- Keeps a 220 g battery from sliding on top of a racing quadcopter.
- It lies on a flat plate 28.4 mm wide. Between -24 and +14 mm the plate has openings, which reach up to 10 mm to either side of its middle line. Lengthwise positions are from the craft's centre, tail positive.
- Free length on the plate: from a tie slot's edge at -33.3 mm to screw heads that begin at +36.3 mm.
- A strap 15 mm wide, centred at +18 mm, goes round plate, pad and battery, and pulls hard there.
- At full thrust up to 30 N presses down on the pad.
- Batteries are changed many times a day, in dust and sun.
- One per craft, 1,000 a year.

Foam gives under the battery and grips its wrap. Cut from self-adhesive sheet on a steel-rule die, it sticks to the plate and needs no other fixing.

The pad is 27 mm wide, just inside the plate's edges, and runs from -31.5 to +33 mm. That leaves the tie slot and the screw heads open. It is 4 mm thick.

A window of 18 x 26 mm takes out about a quarter of the foam. It ends at +9.5 mm, 1 mm short of the strap, so the foam is whole where the strap pulls. The remaining area is about 1,270 mm². About 190 mm² of that spans the plate's openings, so 30 N bears on some 1,080 mm² and makes only 28 kPa. Corners have a 2 mm radius, so that they do not peel as batteries slide on and off.

The model, in CadQuery:

```python
"""Grip pad."""

import cadquery as cq

GRIP_W, GRIP_FROM, GRIP_TO, GRIP_T, GRIP_R = 27, -31.5, 33, 4, 2
GRIP_WINDOW, GRIP_WINDOW_Y = (18, 26), -3.5

window = (
    cq.Workplane("XY")
    .center(0, GRIP_WINDOW_Y)
    .rect(*GRIP_WINDOW)
    .extrude(GRIP_T)
    .edges("|Z")
    .fillet(GRIP_R)
)

pad = (
    cq.Workplane("XY")
    .center(0, (GRIP_FROM + GRIP_TO) / 2)
    .rect(GRIP_W, GRIP_TO - GRIP_FROM)
    .extrude(GRIP_T)
    .edges("|Z")
    .fillet(GRIP_R)
    .cut(window)
)

result = pad
```
